Skimmed oil runs from two level pockets, under the skimmer's housing, to a hose spout. This part is the channel between them.

Datum: X=0 at the pockets' end faces, Z=0 on the mounting plate; the tank's lid is at Z=-4.

- Pockets: 64 mm wide together, 30 mm high, undersides at Z=13, end faces vertical.
- Tunnel under the housing: X=0 to 108, 65 mm wide, 44.5 mm high.
- A 10 mm wide tab supports the channel at X=16, Z=11.6.
- An M5 screw through the tunnel's front wall, at X=95.6, Z=27.2, locks it.
- At the far end, outside the tunnel, comes a 1.2 mm end plate with a spout 31 mm long, its underside in line with the channel's. The spout's tip must stay 4 mm above the lid, for the hose wall.
- Oil: 3 L/h, by gravity alone, up to 70 °C. It must be easy to wipe clean.
- 1,500 a year.

Gravity wants a steep fall, but the spout's tip may drop only 13 mm in 145 mm of length. The channel therefore falls 5 degrees, which leaves the tip 4.3 mm above the lid.

It is a U of 1.2 mm 304, laser cut and folded twice, and open on top for wiping. The outside width of 64 mm matches the pockets and slides in the 65 mm tunnel. The walls are 29.8 mm high, which brings their top level with the pockets' and 1.6 mm under the tunnel's roof.

Because the pockets are level and the chute is not, its walls are cut 5 degrees out of square at the upper end, so that they meet the pockets' upright faces without a wedge-shaped gap to fill with weld. The length of 113 mm brings the lower end 4.6 mm out of the tunnel, where the end plate and spout are welded on.

The sheet would hold only one and a half turns of M5 thread, so the front wall has a 6.4 mm hole for a clinch nut.

The part in CadQuery (millimetres):

```python
"""Chute, drawn level: X runs down its floor from the upper end, Z=0 is its underside, and the front is at -Y.

In place, its origin lies at the brief's X=0, Z=13, and it is tilted down by FALL from there.
"""

from math import radians, tan
import cadquery as cq

THIN = 1.2
M5_CLINCH = 6.4
TROUGH_W = 64
CHUTE_H = 29.8
CHUTE_L, FALL = 113, 5
CHUTE_NOSE = (CHUTE_H - THIN) * tan(radians(FALL))
LOCK_X, LOCK_Z = 94, 22.5  # the trough's lock screw

inside = (
    cq.Workplane("XY", origin=(-CHUTE_H, 0, THIN))
    .box(CHUTE_L + CHUTE_H, TROUGH_W - 2 * THIN, CHUTE_H - THIN, centered=(False, True, False))
    .edges("|X and <Z")
    .fillet(THIN)
)
# the walls are mitred to meet the level pockets
profile = (
    cq.Workplane("XZ")
    .polyline([(0, THIN), (0, 0), (CHUTE_L, 0), (CHUTE_L, CHUTE_H), (-CHUTE_NOSE, CHUTE_H)])
    .close()
    .extrude(TROUGH_W, both=True)
)
lock_hole = cq.Workplane("XZ").center(LOCK_X, LOCK_Z).circle(M5_CLINCH / 2).extrude(TROUGH_W)

chute = (
    cq.Workplane("XY", origin=(-CHUTE_H, 0, 0))
    .box(CHUTE_L + CHUTE_H, TROUGH_W, CHUTE_H, centered=(False, True, False))
    .edges("|X and <Z")
    .fillet(2 * THIN)
    .cut(inside)
    .intersect(profile)
    .cut(lock_hole)
)

result = chute
```
